The lid closes the terminal box of a servo motor against coolant spray. It is earthed through its contact with the box, and fitters take it off with a plain screwdriver.

Zero height is the top of four metal stops on the box, where the lid rests. The rim below is 60 by 80 mm with 4 mm corners and 3 mm walls, and squeezes a rubber gasket, which is glued to the lid and pushes it up between the stops. M4 threads, 8.8 mm deep, lie at x = ±25 and y = ±35, inside the stops. The screws are slotted M4 x 12, with heads 7 mm across and 2.6 mm high. Live studs at 200 V end level with zero near the middle; keep at least 4 mm above them. There are 21 mm of room above zero. 6,000 a year.

It has to conduct, stay flat on its gasket and survive a workshop, so I die-cast it in A380. The shape parts at its rim and needs no slides or machining: pins in the core half form the tapered screw holes.

The lid is 60.8 by 80.8 mm, so it covers the rim by 0.4 mm all round, and 7 mm high. It is hollowed to a 2.5 mm top, which puts 4.5 mm of air over the live studs.

The corners stay solid, since they carry the screws' force straight down to the stops. Each has a notch with its floor at 4.5 mm. The screw's head lies there nearly flush, 0.1 mm above the top, and 7.5 mm of the screw reaches into the thread. The notches are open to the outside, so coolant drains off the heads, and 5.2 mm round each screw leaves room for the driver.

The model, in CadQuery:

```python
"""Lid."""

import math
import cadquery as cq

CLEAR = {3: 3.4, 4: 4.5}
BOX_L = 60
BOX_W = 80
BOX_R = 4
BOX_WALL = 3
LID_SCREW, LID_H, LID_LIP, LID_NOTCH, LID_WALL = (25, 35), 7, 0.4, (5.2, 4.5), 2.5
LID_SCREWS = [(x * LID_SCREW[0], y * LID_SCREW[1]) for x in (-1, 1) for y in (-1, 1)]


def rounded_rect(length, width, radius):
    return cq.Sketch().rect(length, width).vertices().fillet(radius).reset()


def lid_corners(radius):
    """The four corners, out from a circle round each of the lid's screws."""
    corner = rounded_rect(10 + 2 * radius, 10 + 2 * radius, radius)
    points = [(x + math.copysign(5, x), y + math.copysign(5, y)) for x, y in LID_SCREWS]
    return cq.Sketch().push(points).face(corner).reset()


def box_opening(boss):
    return (
        cq.Sketch()
        .rect(BOX_L - 2 * BOX_WALL, BOX_W - 2 * BOX_WALL)
        .face(lid_corners(boss), mode="s")
        .vertices("<X or >X or <Y or >Y")
        .fillet(1)
        .reset()
    )


def make_lid():
    radius, floor = LID_NOTCH
    lid = (
        cq.Workplane("XY")
        .placeSketch(rounded_rect(BOX_L + 2 * LID_LIP, BOX_W + 2 * LID_LIP, BOX_R))
        .extrude(LID_H, taper=3)
        .faces(">Z")
        .edges()
        .fillet(1)
    )
    # the notches for the screw heads
    notches = (
        cq.Workplane("XY", origin=(0, 0, floor))
        .placeSketch(lid_corners(radius))
        .extrude(LID_H - floor + 1, taper=-5)
    )
    opening = (
        cq.Workplane("XY")
        .placeSketch(box_opening(radius + LID_WALL - 0.5))
        .extrude(LID_H - LID_WALL, taper=5)
        .faces(">Z")
        .edges()
        .fillet(0.5)
    )
    cone = cq.Solid.makeCone(CLEAR[4] / 2 + 0.25, CLEAR[4] / 2, floor)
    holes = cq.Workplane("XY").pushPoints(LID_SCREWS).eachpoint(lambda loc: cone.moved(loc))
    return lid.cut(notches).cut(opening).cut(holes)


result = make_lid()
```
